A tilting cradle on a five-axis router is a flat bed hung below its pivot axis. Design the piece that joins each end of the bed to its pivot shaft; one design serves both ends.

- Bed end: 120 mm wide, from 68 to 86 mm below the axis. M5 threads 52 mm either side at 77 mm below, and 13 mm either side at 73 mm below. Two 4 mm dowels stand out 6 mm, 38 mm either side at 81 mm below; their distance varies slightly.
- Shaft: 25 mm, with three M4 threads on a 17 mm circle in its end, one at the top. It must be centred.
- The upright's face is 15 mm from the bed's end, and a 3 mm ring lies between it and this piece.
- At one end a 5 mm cable passes along the axis.
- Torque 10 N m. The stand's base is 118 mm below the axis.
- 600 a year.

Between bed and ring there are 12 mm, so this is a 12 mm plate, milled from 6061. It is as wide as the bed at the bottom and narrows to a 28 mm radius round the pivot. Its lower corners swing at 105, well clear of the base.

The shaft enters a recess 25 across and 2 deep, which centres it. Three M4 screws come from the bed's side, their heads sunk. 10 N m asks 392 N of friction at each; 4 kN of clamping at a coefficient of 0.15 gives 600.

The four M5 screws go in from the other face, also sunk, because the upright passes 3 mm away. For the dowels there is a reamed hole and a slot 4.04 wide in line with it, so their varying distance does no harm.

Recess, hole and slot are cut in one set-up, since together they put the bed parallel to the axis. A 7 mm bore lets the cable through.

The model, in build123d:

```python
"""Cheek. The face toward the upright is on top."""

import math
from build123d import *

def pair(a, *others):
    """Points at -a and +a, for each of the second coordinates."""
    return [(s * a, b) for b in others for s in (-1, 1)]


def ring(radius, count, start=0):
    turns = [math.radians(start + k * 360 / count) for k in range(count)]
    return [(radius * math.cos(t), radius * math.sin(t)) for t in turns]


CLEAR = {3: 3.4, 4: 4.5, 5: 5.5, 6: 6.6}
SINK = {4: (8.2, 4.4), 5: (9.5, 5.5), 6: (11, 6.5)}
LEAD_IN = 0.5
BEARINGS = {"6000": (10, 15.1, 26, 8), "7001": (12, 17.1, 28, 8), "7904": (20, 26, 37, 9), "6805": (25, 28.8, 37, 7),
            "6903": (17, 21.2, 30, 7), "R188": (6.35, 8.3, 12.7, 4.76)}  # bore, inner ring, outside, width
DOWEL_D = 4
DOWEL_SLOT_W, DOWEL_SLOT_RUN = 4.04, 1      # the second pin of a pair only clocks, in a slot that points at the first
PLANK_W = 120
PLANK_T = 18
SWING_DROP = 68
CHEEK_T = 12
CHEEK_R = 28
CHEEK_RECESS = 2
CHEEK_SKIRT = 22
SWING_BOTTOM = -SWING_DROP - PLANK_T
BED_DOWELS = pair(38, 5)
CHEEK_DOWELS = [(x, SWING_BOTTOM + z) for x, z in BED_DOWELS]
CHEEK_BOLTS = pair(52, SWING_BOTTOM + PLANK_T / 2) + pair(13, SWING_BOTTOM + 13)
HUB_BOLTS, PIVOT_D, CABLE_BORE = ring(8.5, 3, 90), BEARINGS["6805"][0], 7
WAYS = {"+X": (1, 0, 0), "-X": (-1, 0, 0), "+Y": (0, 1, 0), "-Y": (0, -1, 0), "+Z": (0, 0, 1), "-Z": (0, 0, -1)}
DOWN = (Align.CENTER, Align.CENTER, Align.MAX)


def spots(way, level, points=((0, 0),)):
    """Places on the face that looks along way, at that level; points give the other two coordinates in the order x, y, z."""
    k = "XYZ".index(way[1])
    return [Plane((*p[:k], level, *p[k:]), x_dir=(0, 1, 0) if k == 0 else (1, 0, 0), z_dir=WAYS[way]).location for p in points]


def drilled(places, d, depth):
    with Locations(*places):
        Cylinder(d / 2, depth, align=DOWN, mode=Mode.SUBTRACT)


def seat(places, d, depth):
    """A bore that fits, with its lead-in."""
    drilled(places, d, depth)
    with Locations(*places):
        Cone(d / 2 - 1, d / 2 + LEAD_IN, 1 + LEAD_IN, align=DOWN, mode=Mode.SUBTRACT)


def hole_and_slot(places, depth):
    """Takes two dowels whatever their distance scatters: a reamed hole, and a slot in line with it."""
    hole, slot = places
    drilled([hole], DOWEL_D, depth)
    toward = (slot.inverse() * hole).position
    slotted([slot * Rot(0, 0, math.degrees(math.atan2(toward.X, -toward.Y)))], DOWEL_SLOT_RUN, DOWEL_SLOT_W, depth)


def clear(places, d, depth):
    drilled(places, CLEAR[d], depth)


def counterbored(places, d, depth, deep=None):
    clear(places, d, depth)
    drilled(places, SINK[d][0], deep or SINK[d][1])


def slotted(places, run, width, depth):
    """Slots along the places' y."""
    with BuildSketch(*places) as shape:
        SlotCenterToCenter(run, width, rotation=90)
    extrude(shape.sketch, amount=-depth, mode=Mode.SUBTRACT)


knee = (PLANK_W / 2, SWING_BOTTOM + CHEEK_SKIRT)
angle = math.atan2(knee[1], knee[0]) + math.acos(CHEEK_R / math.hypot(*knee))
touch = (CHEEK_R * math.cos(angle), CHEEK_R * math.sin(angle))
with BuildPart() as cheek:
    with BuildSketch():
        with BuildLine():
            Polyline(touch, knee, (knee[0], SWING_BOTTOM), (-knee[0], SWING_BOTTOM), (-knee[0], knee[1]), (-touch[0], touch[1]))
            ThreePointArc((-touch[0], touch[1]), (0, CHEEK_R), touch)
        make_face()
    extrude(amount=CHEEK_T, dir=(0, 0, 1))
    seat(spots("+Z", CHEEK_T), PIVOT_D, CHEEK_RECESS)
    hole_and_slot(spots("+Z", CHEEK_T, CHEEK_DOWELS), CHEEK_T)
    drilled(spots("+Z", CHEEK_T), CABLE_BORE, CHEEK_T)
    counterbored(spots("-Z", 0, HUB_BOLTS), 4, CHEEK_T)
    counterbored(spots("+Z", CHEEK_T, CHEEK_BOLTS), 5, CHEEK_T)

result = cheek.part
```
